This lift-out basket catches debris in a pool robot and carries filter cloths on three upright walls. From the robot's centre at floor level, it hangs through a deck opening from x 55.8 to 166 and y ±139.5; the deck is arched to radius 711.6 mm about z −520. The hull's inner wall curves out from x 101, z 56 with a 52.5 mm radius, into a ledge up to x 166, z 111. Water enters from a foam-topped collar, 39.6 × 131.6 mm, centred at x 78, y −68, whose foam should be pressed down to z 52.8. A nozzle tube, 33.8 × 125.8 mm, slides up through the collar as far as z 62. A 1.5 mm rubber flap lies over the inlet, with screws at x 65 and y −116, −68 and −20. A shut lid lies above, its underside arched about z −520 to radius 728 mm at mid-width, falling to 721 mm at y ±195.5. A 4 mm wire handle pivots at x 110, z 189.5. It lifts 40 N of wet debris, and a clogged cloth sees 5 kPa. 40,000 are needed a year.

The clogged cloth decides the structure. Two posts divide the long wall into bays 86 mm apart, and 5 kPa over a height of 123 mm bends each by about 810 N mm. A plain post of 12 × 2 mm would see 100 MPa, far too much for polypropylene. A rib 8 mm deep behind each brings it to about 15 MPa.

Polypropylene suits pool water and lets the cloths be welded on. The walls are 2 mm thick and lean by 0.5°, so the moulding leaves its core. Six windows in the long wall and two in each end carry cloth; three slides form them.

A 2 mm rim rests on the deck all round the opening. On it stands a low wall that ends 0.2 mm under the lid, so the shut lid keeps the basket down. Below, a skirt reaches to z 52.8 and presses on the foam. The flap's screws seat on 1.2 mm collars, which limit the squeeze on its 1.5 mm rubber. Their bosses under the floor are 3 mm long and end at z 63, which leaves 1 mm over the raised nozzle. At 4 mm they would end at z 62, just where it stops, and the nozzle could push the basket up. The point of a 6.5 mm screw stands out of its boss by 0.3 mm, and is still 0.7 mm above the nozzle.

The model, in build123d:

```python
"""Basket."""

import math
from functools import cache
from build123d import *

WALL = 2.5
THIN = 2
RIB = 1.5
DRAFT = 0.75
PILOT = 0.8  # hole for a thread-forming screw, in diameters
SMALL = 2.9
BODY_Y = 191.5
ARCH_Z = -520  # centre of all lengthwise arches
DECK_R = 711.6
ROOF_R = 723.5
CROWN = 7
HINGE_Z = 213
BASE_Z = 28
HULL = [(102.5, BASE_Z), (104.5, 96, 50), (168, 109, 8), (170, 210)]  # half the hull, seen from the side
FLAP_COLLAR = 5
FLAP_GRIP = 1.2
FLAP_BOSS = 3  # ends 1 mm above the raised nozzle
NOZZLE_X = 78
NOZZLE_Y = -68
NOZZLE_TUBE = (33.8, 125.8, 5.2)
COLLAR_Z = 50
GASKET_SET = 2.8
BASKET_X, BASKET_Y, BASKET_Z, BASKET_GAP, BASKET_RIM = 57.5, 135, 66, 5.5, (53, 171, 143)
COAMING, COAMING_GAP = (58, 167.5, 134.5), 0.2  # inside of the wall that stands on the rim and shuts against the lid
INLET_X, INLET_SIZE, FLAP_SCREW_X, FLAP_SCREW_PITCH = 81.5, (23, 116, 4), 65, 48
SIEVE_Z = (80, 178)
SIEVE_Y = 123
SIEVE_BAR = 8
SIEVE_POST = 12
SIEVE_RIB = (8, 3.4)  # depth and root of the ribs on the posts, which stand the pump's 5 kPa on a clogged cloth
END_SIEVE = [(67, 80, 3), (92, 80, 3), (98, 104, 14), (120, 120, 20), (152, 120, 3), (152, 164, 3), (67, 178, 3)]
BAIL_X = 110
BAIL_Z = 189.5
BAIL_EYE = 4.8


def slope(degrees):
    return math.tan(math.radians(degrees))


def arch_z(radius, x):
    """Height of a lengthwise arch at x."""
    return ARCH_Z + math.sqrt(radius**2 - x**2)


def rect(length, width, radius=0, at=(0, 0)):
    return [(at[0] + i * length / 2, at[1] + j * width / 2, radius) for i, j in ((-1, -1), (1, -1), (1, 1), (-1, 1))]


def span(u0, u1, v0, v1, radius=0):
    return [(u0, v0, radius), (u1, v0, radius), (u1, v1, radius), (u0, v1, radius)]


def both_sides(half):
    """Half an outline, and its mirror image in u = 0."""
    return [*half, *((-c[0], *c[1:]) for c in half[::-1] if c[0])]


def grown(corners, by):
    """The outline moved outward, or inward if by is negative; its radii follow."""
    points = [Vector(c[0], c[1]) for c in corners]
    way = math.copysign(1, sum(p.cross(q).Z for p, q in zip(points, points[1:] + points[:1])))
    moved = []
    for before, point, after, corner in zip(points[-1:] + points, points, points[1:] + points[:1], corners):
        a, b = (point - before).normalized(), (after - point).normalized()
        point += Vector(a.Y + b.Y, -a.X - b.X) * (way * by / (1 + a.dot(b)))
        radius = corner[2] if len(corner) > 2 else 0
        moved.append((point.X, point.Y, radius and max(radius + by * way * math.copysign(1, a.cross(b).Z), 0.3)))
    return moved


def outline(corners):
    """The face inside an outline of lines and tangent arcs."""
    points, bends = [Vector(c[0], c[1]) for c in corners], []
    for before, point, after, corner in zip(points[-1:] + points, points, points[1:] + points[:1], corners):
        back, on, radius = (before - point).normalized(), (after - point).normalized(), corner[2] if len(corner) > 2 else 0
        half = math.radians(back.get_angle(on)) / 2
        reach = radius / math.tan(half)
        bends.append((point + back * reach, point + (back + on).normalized() * (radius / math.sin(half) - radius), point + on * reach) if radius else (point,))
    edges = []
    for bend, following in zip(bends, bends[1:] + bends[:1]):
        if len(bend) > 1:
            edges.append(Edge.make_three_point_arc(*bend))
        edges.append(Edge.make_line(bend[-1], following[0]))
    return Face(Wire(edges))


def prism(corners, z0, z1, draft=DRAFT, on=Plane.XY, mode=Mode.ADD):
    """A drafted extrusion from z0 to z1 over the plane: true to its outline at z0, and narrower toward z1."""
    with BuildPart(mode=Mode.PRIVATE) as feature:
        if draft:
            loft([on.offset(z0) * outline(corners), on.offset(z1) * outline(grown(corners, -abs(z1 - z0) * slope(draft)))], ruled=True)
        else:
            extrude(on.offset(z0) * outline(corners), abs(z1 - z0), dir=on.z_dir * math.copysign(1, z1 - z0))
    return add(feature.part, mode=mode)


def turned(corners, spots=((0, 0),), on=Plane.XY, mode=Mode.ADD):
    """A profile of (radius, height) revolved about the plane's normal, at each spot."""
    with BuildPart(mode=Mode.PRIVATE) as feature:
        revolve(Plane.XZ * outline(corners), Axis.Z)
    return add([on.location * Pos(*spot) * feature.part for spot in spots], mode=mode)


def boss(d, z0, z1, spots=((0, 0),), draft=DRAFT, on=Plane.XY, mode=Mode.ADD, tip=0):
    """A round boss, d across at z0 and narrower toward z1, where its tip may be chamfered."""
    r = d / 2 - abs(z1 - z0) * slope(draft)
    end = [(r, z1 - math.copysign(tip, z1 - z0)), (r - tip, z1)] if tip else [(r, z1)]
    return turned([(0, z0), (d / 2, z0), *end, (0, z1)], spots, on, mode)


def hole(d, z0, z1, spots=((0, 0),), draft=0, on=Plane.XY):
    return boss(d, z0, z1, spots, draft, on, Mode.SUBTRACT)


def pilot(screw, z0, z1, spots, on=Plane.XY):
    """The cored hole for a thread-forming screw that enters at z0, with its lead-in and draft."""
    r, lead = screw * PILOT / 2 + 0.05, math.copysign(0.4, z1 - z0)
    return turned([(0, z0), (r + 0.4, z0), (r, z0 + lead), (r - abs(z1 - z0) * slope(0.5), z1), (0, z1)], spots, on, Mode.SUBTRACT)


def ribs(lines, z0, z1, thick=RIB, draft=0.5, on=Plane.XY):
    """Ribs along lines ((u, v), (u, v)), rooted at z0."""
    with BuildPart(mode=Mode.PRIVATE) as feature:
        for a, b in lines:
            way = Vector(*b) - Vector(*a)
            with Locations(Location((Vector(*a) + way / 2), math.degrees(math.atan2(way.Y, way.X)))):
                prism(rect(way.length, thick), z0, z1, draft)
    return add(on.location * feature.part)


RIGHT = Plane.XZ  # the right side seen from outside: u along the robot, v up
FRONT = Plane.YZ
FAR = 300  # beyond every piece


@cache
def arch(radius):
    """All that lies under a lengthwise arch."""
    with BuildPart() as drum:
        with BuildSketch(RIGHT):
            with BuildLine():
                ThreePointArc((-FAR, arch_z(radius, FAR)), (0, arch_z(radius, 0)), (FAR, arch_z(radius, FAR)))
                Polyline((FAR, arch_z(radius, FAR)), (FAR, 0), (-FAR, 0), (-FAR, arch_z(radius, FAR)))
            make_face()
        extrude(amount=FAR, both=True)
    return drum.part


@cache
def roof(inset):
    """All that lies under the crowned roof."""
    edge, wide = ARCH_Z + ROOF_R - inset, BODY_Y + 4
    with BuildPart() as body:
        with BuildSketch(FRONT):
            with BuildLine():
                ThreePointArc((-wide, edge), (0, edge + CROWN), (wide, edge))
                Polyline((wide, edge), (wide, 50), (-wide, 50), (-wide, edge))
            make_face()
        revolve(axis=Axis((0, 0, ARCH_Z), (0, 1, 0)), revolution_arc=44)
    return body.part.rotate(Axis((0, 0, ARCH_Z), (0, 1, 0)), -22)


SKIRT = grown(rect(*NOZZLE_TUBE, at=(NOZZLE_X, NOZZLE_Y)), 3)
BASKET_LEAN = 0.5
BAY_PITCH = (2 * SIEVE_Y + SIEVE_POST) / 3
BAYS, RIB_TIP = (-BAY_PITCH, 0, BAY_PITCH), BASKET_X + THIN + SIEVE_RIB[0]
FLAP_SCREWS = [(FLAP_SCREW_X, NOZZLE_Y + k * FLAP_SCREW_PITCH) for k in (-1, 0, 1)]
SIEVE_WALL = Plane(origin=(BASKET_X + THIN, 0, BASKET_Z), x_dir=(0, 1, 0), z_dir=(1, 0, slope(BASKET_LEAN)))
SIEVE_ENDS = [Plane(origin=(0, side * (BASKET_Y - THIN), BASKET_Z), x_dir=(1, 0, 0), z_dir=(0, -side, slope(BASKET_LEAN))) for side in (1, -1)]


@cache
def basket_body(inset):
    side = grown(both_sides(HULL), -BASKET_GAP - inset)
    with BuildPart() as body:
        prism(side, -FAR, FAR, 0, RIGHT)
        prism(span(BASKET_X + inset, FAR, inset - BASKET_Y, BASKET_Y - inset, 6 - inset), BASKET_Z, FAR, -BASKET_LEAN, mode=Mode.INTERSECT)
        if inset:
            split(bisect_by=Plane.XY.offset(BASKET_Z + inset))
    return body.part


def sieve_panes():
    high = (SIEVE_Z[1] - SIEVE_Z[0] - SIEVE_BAR) / 2
    return [rect(BAY_PITCH - SIEVE_POST, high, 3, (y, z - BASKET_Z)) for y in BAYS for z in (SIEVE_Z[0] + high / 2, SIEVE_Z[1] - high / 2)]


def end_pane(side=1):
    return [(x, side * (z - BASKET_Z), r) for x, z, r in END_SIEVE]


with BuildPart() as basket:
    add(basket_body(0) & arch(DECK_R + 1))
    with BuildPart():  # rim that seals on the deck
        prism(span(*BASKET_RIM[:2], -BASKET_RIM[2], BASKET_RIM[2], 6), 150, 200, 0)
        add(arch(DECK_R + THIN) - arch(DECK_R), mode=Mode.INTERSECT)
    add(basket_body(THIN), mode=Mode.SUBTRACT)
    for pane in sieve_panes():
        prism(pane, -THIN - 1, 1, 0, SIEVE_WALL, Mode.SUBTRACT)
    with BuildPart():
        ribs([((BASKET_X - THIN, y), (RIB_TIP, y)) for y in (-BAY_PITCH / 2, BAY_PITCH / 2)], BASKET_Z + THIN / 2, SIEVE_Z[1] + 10, SIEVE_RIB[1])
        add(basket_body(THIN / 2), mode=Mode.INTERSECT)
    for side, end in zip((1, -1), SIEVE_ENDS):
        with BuildPart(mode=Mode.SUBTRACT):
            prism(end_pane(side), -THIN - 1, 1, 0, end)
            prism(span(0, FAR, side * (123 - BASKET_Z), side * (123 + SIEVE_BAR - BASKET_Z)), -5, 5, 0, end, Mode.SUBTRACT)
    with BuildPart():  # coaming: it keeps the suction in, and the shut lid holds the basket down by it
        room = span(*COAMING[:2], -COAMING[2], COAMING[2], 4)
        prism(grown(room, THIN + 0.4), 170, HINGE_Z, BASKET_LEAN)
        prism(room, 170, HINGE_Z, -BASKET_LEAN, mode=Mode.SUBTRACT)
        add(roof(WALL + COAMING_GAP) - arch(DECK_R + THIN / 2), mode=Mode.INTERSECT)
    hole(BAIL_EYE, -FAR, FAR, [(BAIL_X, BAIL_Z)], on=RIGHT)
    prism(SKIRT, BASKET_Z, COLLAR_Z + GASKET_SET, 0.5)  # skirt that seals on the gasket round the nozzle
    prism(grown(SKIRT, -THIN - 0.1), BASKET_Z, COLLAR_Z, -0.5, mode=Mode.SUBTRACT)
    prism(rect(*INLET_SIZE, at=(INLET_X, NOZZLE_Y)), BASKET_Z, BASKET_Z + THIN, 0, mode=Mode.SUBTRACT)
    boss(2 * SMALL + 0.4, BASKET_Z, BASKET_Z - FLAP_BOSS, FLAP_SCREWS)
    boss(FLAP_COLLAR, BASKET_Z + THIN, BASKET_Z + THIN + FLAP_GRIP, FLAP_SCREWS)
    pilot(SMALL, BASKET_Z + THIN + FLAP_GRIP, BASKET_Z - FLAP_BOSS, FLAP_SCREWS)

result = basket.part
```
